A load port carries its pod on a riser that slides along an opening in the stage's top. Design the flap that travels with the riser and shuts what it leaves open. One goes in front and one behind, from the same drawing.

- **Opening:** 130 mm wide and 296 mm long.
- **Riser:** 126 mm wide and 220 mm long; it moves 70 mm and stops 3 mm short of either end. Up to 73 mm therefore lies open on one side.
- **Seat:** a ledge on each end of the riser, 14 mm deep and 126 mm wide.
- **Above:** fixed panels border both ends of the opening, 4.5 mm over the ledge's top.
- **Below:** a 134 kHz tag reader, 1.5 mm under the ledge's level. It reads the pod's tag through the front flap.
- **Behind:** the port's plate comes within 84 mm of the riser.
- **Load:** a finger, taken as 10 N.
- **Volume:** 160 a year, for two ports a machine.

- **What decides the material:** the tag reader must see through the front flap, and a metal sheet would screen it. Black acrylic doesn't, and it is laser-cut flat with no further work.
- **Length 78:** the widest gap is 73, so 5 still reach under the fixed panel at the end of the stroke. Behind, 6 remain to the port's plate.
- **Width 126:** flush with the riser's sides, which leaves the same 2 beside it in the opening.
- **Thickness 4:** the panels are 4.5 above the ledge, so the flap passes 0.5 under them. This needs extruded sheet, which keeps to 4 within 5%, or 0.2, and leaves at least 0.3 for the glue and the gap. Cast sheet can come 0.8 too thick, and would jam.
- **Stiffness:** it is bonded on the 14 mm ledge and 64 stand free. With 10 N at the tip it bends 10 x 64³ / (3 x 3000 x 672) = 0.4 mm, and the reader is 1.5 below.
- **Shape:** a plain rectangle with 2 mm corners and no holes. It fits either end of the riser.

The model, in CadQuery:

```python
"""Dock shutter."""

import cadquery as cq

STAGE_SLOT_W = 130
RISER_W = STAGE_SLOT_W - 4
SHUTTER_L, SHUTTER_T = 78, 4

# Travels with the riser, and keeps the cover's slot shut in front of it and behind
result = (
    cq.Workplane("XY")
    .box(RISER_W, SHUTTER_L, SHUTTER_T, centered=(True, True, False))
    .edges("|Z")
    .fillet(2)
)
```
